Air at up to 1.0 MPa swings this shaft (10,000 a year) through 90° by a vane in a chamber of 72 mm bore and 46 mm length, giving 22.5 N m. From the chamber's middle, it runs in two 15 x 28 x 7 bearings whose near faces lie at ±29 mm, in 28 x 2 O-rings at ±26 mm that need a 28 mm land, and against a rubber packing that needs a 30 mm hub; a rubber seal with end collars will be bonded on round the vane. One end takes a 15 mm coupling with a 5 x 5 x 25 key centred at 67.5 mm and ends at 85 mm, the other ends at 61 mm in a 12 mm square, 14 long; 390 N acts across at the key, 340 N along, and each stroke may end in a 3.4 kN blow on the vane at 23 mm radius.

Shaft and vane are one C45 forging, so no joint has to carry the blow. The vane is 13 mm thick with 7° draft. At the hub the blow bends it by 3.4 kN x 8 mm over a section of about 34 x 13 mm, which gives 28 MPa.

Its rim thins to a 3.6 mm tongue, reaching 33.5 mm radius and ±20.5 mm, so that rubber can wrap round three edges. The forging carries 1.1 mm of stock there, which is turned off. A 26 mm groove at each end of the hub holds the seal's collars.

The journals are ground to 14.99 mm and slide into the bearings. The shoulders are 18.6 mm across, to touch only the inner rings, and stand at ±28.95 mm, which leaves 0.1 mm end play. Undercuts of 14.7 mm give the grinding wheel its run-out. The keyway is 4.97 mm wide, for a snug key, and 3 mm deep.

The model, in CadQuery:

```python
"""Vane shaft."""

import math
import cadquery as cq

bearing_w = 7
bearing_z = 29
journal_d = 14.99
end_play = 0.1
relief_h = 0.5
lead = 0.3
shaft_d, long_d = 15, journal_d  # ISO 286 g6 for a 15 mm coupling, ground in one with its journal
long_z, short_z, tip_chamfer = -85, 61, 0.6
short_d, square_af, square_l = 14.9, 12, 14  # for a 12 mm spanner; each flat runs out in a 45 degree bevel
key_w, key_l, key_from_tip = 5, 25, 5  # ISO 773 key 5 x 5 x 25
keyway_w, keyway_depth = 4.97, 3  # ISO 773 keyway, P9
centre_d, centre_angle = 3, 60  # centre holes
hub_d, hub_z, hub_lead, hub_lead_angle = 30, 28.4, 0.9, 25  # the hub is polished to Ra 0.4 where the packing runs
land_d = 28  # the hub's ground ends, on which the O-rings run
collar_seat_d, collar_z = 26, 24.2  # a groove at each end of the hub, for the vane seal's collars
shoulder_d = 18.6  # bears on the inner ring only
undercut_d, undercut_l, undercut_ramp = 14.7, 1, 1  # run-out for the wheel at each shoulder
vane_t, vane_r, vane_z, vane_corner = 13, 31, 17.5, 4
tongue_t, tongue_r, tongue_z = 3.6, 33.5, 20.5  # the rim that the rubber is bonded round
forge_draft, forge_r, forge_fillet = 7, 1.5, 2
key_z = long_z + key_from_tip + key_l / 2
journal_z = bearing_z + bearing_w + relief_h
shoulder_z = bearing_z - end_play / 2


def tan(degrees):
    return math.tan(math.radians(degrees))


def make_vane():
    """The vane's drafted slab and its rim, both rooted inside the hub."""
    outline = cq.Sketch().rect(vane_r, 2 * vane_z).vertices().fillet(vane_corner)
    slab = (
        cq.Workplane("XZ", origin=(vane_r / 2, 0, 0))
        .placeSketch(outline)
        .extrude(vane_t / 2, taper=forge_draft)
        .faces("<Y")
        .edges()
        .fillet(forge_r)
    )
    slab = slab.union(cq.Workplane(obj=slab.val().mirror("XZ")))

    root_x, half_t = -hub_d / 4, tongue_t / 2
    edge_x = math.sqrt(tongue_r**2 - half_t**2)
    rim = (
        cq.Workplane("XY", origin=(0, 0, -tongue_z))
        .moveTo(root_x, -half_t)
        .lineTo(edge_x, -half_t)
        .threePointArc((tongue_r, 0), (edge_x, half_t))
        .lineTo(root_x, half_t)
        .close()
        .extrude(2 * tongue_z)
    )
    # the corner all round the slab, on both sides of the rim
    corner = cq.selectors.BoxSelector(
        (-1, -tongue_t, -tongue_z), (vane_r + 1, tongue_t, tongue_z), boundingbox=True
    )
    return slab.union(rim).edges(corner).fillet(forge_fillet)


def shaft_end_profile(tip_z, end_d):
    """One end of the shaft from the vane outward, as heights above the middle: groove, land, lead-in, shoulder, undercut, journal, tip, centre hole."""
    r, neck = land_d / 2, bearing_z + undercut_l
    step = [(journal_d / 2, journal_z), (end_d / 2, journal_z + lead)] if end_d < journal_d else []
    return [
        (hub_d / 2, tongue_z),
        (collar_seat_d / 2, tongue_z),
        (collar_seat_d / 2, collar_z),
        (r, collar_z),
        (r, hub_z - hub_lead),
        (r - hub_lead * tan(hub_lead_angle), hub_z),
        (shoulder_d / 2, hub_z),
        (shoulder_d / 2, shoulder_z),
        (undercut_d / 2, shoulder_z),
        (undercut_d / 2, neck),
        (journal_d / 2, neck + undercut_ramp),
        *step,
        (end_d / 2, tip_z - tip_chamfer),
        (end_d / 2 - tip_chamfer, tip_z),
        (centre_d / 2, tip_z),
        (0, tip_z - centre_d / 2 / tan(centre_angle / 2)),
    ]


def plain_shaft():
    """The shaft as turned, with its vane."""
    long_end = [(r, -z) for r, z in shaft_end_profile(-long_z, long_d)]
    short_end = shaft_end_profile(short_z, short_d)
    turned = (
        cq.Workplane("XZ")
        .polyline([*reversed(long_end), *short_end])
        .close()
        .revolve(360, (0, 0, 0), (0, 1, 0))
    )
    return turned.union(make_vane())


def make_vane_shaft():
    keyway = (
        cq.Workplane("YZ", origin=(shaft_d / 2 - keyway_depth, 0, key_z))
        .slot2D(key_l, keyway_w, 90)
        .extrude(key_w)
    )
    shaft = plain_shaft().cut(keyway)

    flat, root, out = square_af / 2, short_z - square_l, shaft_d - square_af
    cutter = (
        cq.Workplane("XZ", origin=(0, shaft_d, 0))
        .polyline([(flat, root), (flat + out, root - out), (flat + out, short_z), (flat, short_z)])
        .close()
        .extrude(2 * shaft_d)
    )
    for angle in range(0, 360, 90):
        shaft = shaft.cut(cutter.rotate((0, 0, 0), (0, 0, 1), angle))
    return shaft


result = make_vane_shaft()
```
